Equipment on a mobile robot's deck must be easy to shift fore and aft when the robot is refitted. Two parallel members on the deck carry it.

- Per member, the deck has 5.5 mm holes at −470, −321, −150, 150 and 430 mm from its middle. The deck ends at ±540.
- Equipment rests 20 mm above the deck; solid blocks beside the member fix that height.
- At present M5 fastenings come from above at −441, −377, −265, −201, 42 and 478 mm. They must be movable without drilling.
- Near the arm, each fastening pulls up with as much as 0.5 kN.
- Fifty members a year, used outdoors.

Fastenings that move without drilling call for a slot along the whole member, above for the equipment and below for the deck. Standard 20 × 20 mm slotted profile in 6063-T6 has one on every side and exactly the 20 mm height that the blocks set. It is bought as stock, sawn to 1000 mm and anodised; no hole is drilled in it.

At 500 mm from the middle, its end lies 22 mm beyond the last fastening at 478 and 40 mm inside the deck's edge.

M5 nuts slide in the slots from the ends. An 11.5 mm long nut under 0.5 kN bears on two lips 1.8 mm thick: 500/(2 × 11.5 × 1.8) = 12 MPa in shear. Bending governs: each lip takes 250 N about 2.25 mm from its root, which gives 250 × 2.25/(11.5 × 1.8²/6) = 91 MPa, a little over half of the 170 MPa at which 6063-T6 yields. The 4.2 mm bore in the middle takes the peg of an end cap.

CAD program (build123d, mm):

```python
"""Long rail."""

from build123d import *

RAIL = 20
RAIL_X = 500
SLOT_W, SLOT_LIP, SLOT_ROOM, SLOT_DEPTH, RAIL_BORE = 5, 1.8, 11, 6.5, 4.2  # slot 5


def section(points):
    """Half the section of a round piece, from (radius, z) points."""
    return Face(Wire.make_polygon([(r, 0, z) for r, z in points]))


def cut(holes):
    """Takes the holes out of the piece that is being built."""
    tools = []
    for h in holes:
        mouth = [(h.sink / 2 + 0.2, 0.2), (h.d / 2, (h.d - h.sink) / 2)] if h.sink else [(h.d / 2, 0.2)]
        pilot = [(h.core / 2, -h.depth), (h.core / 2, -h.core_depth)] if h.kind == "tapped" else []
        point = 0 if h.kind in ("through", "threaded") else 0.3 * h.core
        outline = [(0, 0.2), *mouth, (h.d / 2, -h.depth), *pilot, (0, -h.core_depth - point)]
        tools.append(Solid.revolve(section(outline), 360, Axis.Z).moved(h.place))
    add(tools, mode=Mode.SUBTRACT)


def rail_outline(cells):
    """Outline of slotted profile, 20 wide and one or two cells high about its middle."""
    h, lip, floor = RAIL / 2, RAIL / 2 - SLOT_LIP, RAIL / 2 - SLOT_DEPTH
    half = [(SLOT_W / 2, h), (SLOT_W / 2, lip), (SLOT_ROOM / 2, lip), (SLOT_ROOM / 2, lip - 1.3), (2.3, floor)]
    slot = half + [(-x, y) for x, y in half[::-1]]
    corner = [(-h + 1, h), (-h + 0.3, h - 0.3), (-h, h - 1)]
    side = lambda turn, y, points: [(p.X, p.Y + y) for p in (Vector(q).rotate(Axis.Z, turn) for q in points)]
    ends, first = (cells - 1) * h, [(-x, y) for x, y in corner[::-1]]
    left = [p for k in range(cells) for p in side(90, ends - k * RAIL, slot)]
    upper = side(0, ends, first + slot + corner) + left
    return [(round(s * x, 3), round(s * y, 3)) for s in (1, -1) for x, y in upper]


def rail_bores(cells):
    """Middle and diameter of each hollow."""
    return [(0, RAIL_BORE)] if cells == 1 else [(-RAIL / 2, RAIL_BORE), (0, 9), (RAIL / 2, RAIL_BORE)]


cells = 1
half_length = RAIL_X
holes = ()

with BuildPart() as part:
    with BuildSketch(Plane.YZ):
        Polygon(*rail_outline(cells), align=None)
        for z, d in rail_bores(cells):
            with Locations((0, z)):
                Circle(d / 2, mode=Mode.SUBTRACT)
    extrude(amount=half_length, both=True)
    if holes:
        cut(holes)

result = part.part
```
